The carrier holds an angle-sensor board centred over the turning shaft end of a servo motor. Datum: shaft axis and the metal face it stands on; mm.
- Face: centre hole 18, at least 3 deep; M3 threads at x = ±20; screw heads 5.5
- A ring, 48 inside and 5 high, surrounds the place
- A hub of 14 diameter turns inside, from 2.5 to 12.5 above the face; the carrier is lowered over it
- Board: 35 diameter, 1.6 thick, underside at 14.7; notched by 3.1 radius round x = ±20
- Board's centring holes: 1.5, at y = ±15.2
- Board screws: tapping 2.2 x 6.5, at x = ±12, y = ±7.5
- The screws must be reachable from above
- 80 °C, vibration
- 20,000 a year

The sensor must sit on the shaft's axis, so centring goes through fitted features and the screws only clamp. A 17.9 mm spigot, 2 mm long, enters the face's hole. Two 1.45 mm pegs on top enter the board. With two round holes of 1.5 mm, the pitches of pegs and holes, 30.4 mm, may differ by only 0.05 mm, and moulding and drilling can bring 0.1 mm, so that some boards would jam. The board as given still has two round holes, so its designer is asked, before either part is made, to make the hole at y = +15.2 a slot, 1.5 mm wide and 1.8 mm long in y; the other stays round. The pitches may then differ by 0.2 mm, and the slot still holds the board in x. Both pegs are round and alike.

One moulding in glass-filled PBT does this and stays stiff at 80 °C. It is a cup, 35 mm across and 14.7 mm high, with a floor of 1.6 mm, walls of about the same and 1° of draft. Its 15.2 mm bore passes the hub with 0.6 mm all round.

Two ears, 3 mm thick, take the M3 screws. They reach 23.4 mm from the axis, inside the ring's 24 mm. Scallops in the wall above them let heads and key down.

Four bosses have 1.8 mm pilot holes, 6.5 mm deep, for the tapping screws. They are cored from below, so they do not sink.

The part in build123d (millimetres):

```python
"""Encoder carrier."""

from math import radians, tan
from build123d import *

MOULD_DRAFT = 1
MOULD_R = 0.5
SHIELD_BORE = 18
HUB_EDGE = 0.3
CARRIER_D, CARRIER_H, CARRIER_WALL, CARRIER_BORE = 35, 14.7, 1.6, 15.2
CARRIER_SPIGOT_L, CARRIER_PLAY = 2, 0.1
CARRIER_EAR_PCD, CARRIER_EAR_D, CARRIER_EAR_T, CARRIER_EAR_HOLE, CARRIER_HEAD_ROOM = 40, 6.8, 3, 3.2, 6.2
BOARD_T = 1.6
BOARD_SCREW_GRID = (24, 15)
BOARD_BOSS_D, BOARD_PILOT_D, BOARD_PILOT_DEPTH, BOSS_CORE_D = 4.6, 1.8, 6.5, 2.8
PEG_PCD, PEG_HOLE, PEG_PLAY, PEG_POST_D = 30.4, 1.5, 0.05, 2.6  # two pegs centre the sensor on the shaft: the one at +y needs a slot along y in the board, the other a round hole
BOTTOM = (Align.CENTER, Align.CENTER, Align.MIN)
TOP = (Align.CENTER, Align.CENTER, Align.MAX)


def lean(height, angle):
    """How far a wall of that height leans at that angle."""
    return height * tan(radians(angle))


def level(z):
    return Plane.XY.offset(z)


def half_section(*points):
    """A profile through (radius, z) points, to be revolved about Z."""
    with BuildSketch(Plane.XZ) as section:
        with BuildLine():
            Polyline(*points, close=True)
        make_face()
    return section.sketch


def drafted_round(diameter, tip, root, draft):
    """Half section of a cast boss or core that has this diameter at its tip and grows toward its root."""
    return half_section((0, tip), (diameter / 2, tip), (diameter / 2 + lean(abs(root - tip), draft), root), (0, root))


def edges_at(builder, z):
    return builder.edges().filter_by(lambda e: abs(e.bounding_box().min.Z - z) < 1e-3 and abs(e.bounding_box().max.Z - z) < 1e-3)


wall, r, scallop, slope = CARRIER_WALL, CARRIER_D / 2, CARRIER_HEAD_ROOM / 2, lean(CARRIER_H, MOULD_DRAFT)
ears, bosses, pegs = PolarLocations(CARRIER_EAR_PCD / 2, 2), GridLocations(*BOARD_SCREW_GRID, 2, 2), PolarLocations(PEG_PCD / 2, 2, 90)
with BuildPart() as carrier:
    Cone(r, r - slope, CARRIER_H, align=BOTTOM)
    # the room round the hub, less the bosses and posts for the board and the walls of two scallops
    with BuildPart(mode=Mode.SUBTRACT) as room:
        revolve(drafted_round(CARRIER_D - 2 * (wall + slope), wall, CARRIER_H, MOULD_DRAFT), Axis.Z)
        with ears:
            Cone(scallop + wall + slope, scallop + wall, CARRIER_H, align=BOTTOM, mode=Mode.SUBTRACT)
        with bosses:
            Cone(BOARD_BOSS_D / 2 + slope, BOARD_BOSS_D / 2, CARRIER_H, align=BOTTOM, mode=Mode.SUBTRACT)
        with pegs:
            Cone(PEG_POST_D / 2 + slope, PEG_POST_D / 2, CARRIER_H, align=BOTTOM, mode=Mode.SUBTRACT)
        fillet(edges_at(room, wall), MOULD_R)
    with pegs, Locations(level(CARRIER_H)):
        Cylinder((PEG_HOLE - PEG_PLAY) / 2, BOARD_T, align=BOTTOM)
    chamfer(edges_at(carrier, CARRIER_H + BOARD_T), HUB_EDGE)
    # two ears, with scallops above them for the heads of their screws
    with ears:
        Cone(scallop, scallop + slope, CARRIER_H, align=BOTTOM, mode=Mode.SUBTRACT)
        Cone(CARRIER_EAR_D / 2, CARRIER_EAR_D / 2 - lean(CARRIER_EAR_T, MOULD_DRAFT), CARRIER_EAR_T, align=BOTTOM)
        Hole(CARRIER_EAR_HOLE / 2)
    # the spigot that centres it in the hole of the face
    Cylinder((SHIELD_BORE - CARRIER_PLAY) / 2, CARRIER_SPIGOT_L, align=TOP)
    chamfer(edges_at(carrier, -CARRIER_SPIGOT_L), HUB_EDGE)
    Hole(CARRIER_BORE / 2)
    # the bosses have pilot holes above and are cored out from below
    cored = CARRIER_H - BOARD_PILOT_DEPTH - wall
    with bosses:
        Cone(BOSS_CORE_D / 2, BOSS_CORE_D / 2 - lean(cored, MOULD_DRAFT), cored, align=BOTTOM, mode=Mode.SUBTRACT)
        with Locations(level(CARRIER_H)):
            Hole(BOARD_PILOT_D / 2, BOARD_PILOT_DEPTH)

result = carrier.part
```
